- Connects a motor's magnet ring to its spindle: 300 N m, reversing, no backlash. Datum: its rear end, positive toward the nose.
- Spindle: 82.035 mm ground seat, 48 mm bore, with a 14 mm key standing 3.5 mm proud.
- At 0 an encoder ring, 127.3 mm across and 10 mm thick, bears on it, clocked by a 4 mm pin at radius 46.5 mm, opposite the key.
- At 40 it bears on a bearing's inner ring, 96.5 mm across.
- Magnet ring: rear face at 25.5, bore 140 H7, twelve M5 threads on a 150 mm circle.
- A fixed tube begins at 33 and runs forward, 120 mm inside and 136 outside.
- The hub enters through a 170 mm stator bore.
- A fitter must be able to draw it off again.
- One per unit, 200 a year.

A key alone would rattle on reversal, so friction carries the torque. The 82 mm bore has 0.035 mm of interference. With a 104 mm boss that gives about 14 MPa, and 0.12 × 14 × π × 82² × 37 / 2, less the keyway, is about 620 N m. At the loose end of the tolerances about 300 N m remains, and the key covers that case.

C45 is turned with bore, spigot and rotor face in one chucking. The keyway is broached, and the bore is then ground with spigot and rotor face clocked true, so the magnets run true.

A 12 mm disc, 159 mm across, carries the M5 heads and passes the stator. A 139.97 mm spigot, 4 mm long, centres the magnet ring. Three M6 threads on a 128 mm circle face the end of the fixed tube; screws driven through them push the hub off its seat. The encoder ring partly covers these threads, so it comes off first, with a puller hooked behind its rim, where 13.5 mm is free before the disc. A blind hole in the rear end takes the encoder's pin.

The model, in CadQuery:

```python
"""Rotor hub."""

import math
import cadquery as cq

CLEARANCE = {3: 3.4, 4: 4.5, 5: 5.5, 6: 6.6, 8: 9}
POINT = 140  # drill point angle
FIT = 0.03
EDGE = 0.5  # usual chamfer


def evenly(count, first=0):
    return [first + 360 * k / count for k in range(count)]


def polar(r, angle, z=0):
    return (r * math.cos(math.radians(angle)), r * math.sin(math.radians(angle)), z)


DRUM_END = 147
WALL_T = 15
WALL_AT = DRUM_END - WALL_T
COVER_SPIGOT_L = 10
MAZE_END_GAP = 1
FRAME_L = 110
FRAME_AT = WALL_AT - FRAME_L
STACK_INSET = 25
STACK_AT = FRAME_AT + STACK_INSET
ROTOR_BORE = 140
ROTOR_INSET = 0.5
ROTOR_AT = STACK_AT - ROTOR_INSET
ROTOR_PCD = 150
ROTOR_ANGLES = evenly(12)
ROTOR_SCREW = 5
HUB_SEAT_D = 82
NUT_W = 18
NUT_AT = -17
MAZE_RING_AT = NUT_AT + NUT_W
MAZE_RING_T = COVER_SPIGOT_L + MAZE_END_GAP - MAZE_RING_AT
SCALE_W = 10
SCALE_AT = MAZE_RING_AT + MAZE_RING_T
SCALE_PIN_D = 4
SCALE_PIN_SEAT = 6
SCALE_PIN_PCD = 93
SCALE_PIN_ANGLE = 180
HUB_AT, HUB_L, HUB_BOSS_D, HUB_DISC_D, HUB_DISC_T, HUB_SPIGOT_L = SCALE_AT + SCALE_W, 40, 104, 159, 12, 4
HUB_FACE = ROTOR_AT - HUB_AT
HUB_JACK_PCD, HUB_JACK_ANGLES, HUB_JACK_SCREW = 128, evenly(3, 15), 6  # jacking screws bear on the fixed tube and draw the hub off
KEY_W = 14
KEY_HUB_DEPTH = 3.8


def drilled(d, depth, at):
    """A blind hole along +z, with the drill's point beyond its depth."""
    point = d / 2 / math.tan(math.radians(POINT / 2))
    return (
        cq.Workplane("XZ", origin=at)
        .polyline([(0, 0), (d / 2, 0), (d / 2, depth), (0, depth + point)])
        .close()
        .revolve(360, (0, 0, 0), (0, 1, 0))
    )


def on_circle(pcd, angles):
    return cq.Workplane("XY").pushPoints([polar(pcd / 2, a) for a in angles])


disc = (
    cq.Workplane("XY")
    .workplane(offset=HUB_FACE - HUB_DISC_T)
    .circle(HUB_DISC_D / 2)
    .extrude(HUB_DISC_T)
    .edges("%CIRCLE")
    .chamfer(EDGE)
)
spigot = (
    cq.Workplane("XY")
    .workplane(offset=HUB_FACE)
    .circle((ROTOR_BORE - FIT) / 2)
    .extrude(HUB_SPIGOT_L)
    .faces(">Z")
    .edges()
    .chamfer(EDGE)
)

hub = (
    cq.Workplane("XY")
    .circle(HUB_BOSS_D / 2)
    .extrude(HUB_L)
    .edges("%CIRCLE")
    .chamfer(EDGE)
    .union(disc)
    .union(spigot)
    .faces(">Z")
    .workplane(origin=(0, 0, 0))
    .hole(HUB_SEAT_D)
)
hub = hub.faces("<Z").edges(cq.selectors.RadiusNthSelector(0)).chamfer(EDGE)
hub = hub.faces(">Z").edges(cq.selectors.RadiusNthSelector(0)).chamfer(1)

hub = (
    hub.cut(on_circle(ROTOR_PCD, ROTOR_ANGLES).circle(CLEARANCE[ROTOR_SCREW] / 2).extrude(HUB_L))
    .cut(on_circle(HUB_JACK_PCD, HUB_JACK_ANGLES).circle(HUB_JACK_SCREW / 2).extrude(HUB_L))
    .cut(cq.Workplane("XY").box(HUB_SEAT_D / 2 + KEY_HUB_DEPTH, KEY_W, HUB_L, centered=(False, True, False)))
    .cut(drilled(SCALE_PIN_D, SCALE_PIN_SEAT + 1, polar(SCALE_PIN_PCD / 2, SCALE_PIN_ANGLE)))
)

result = hub
```
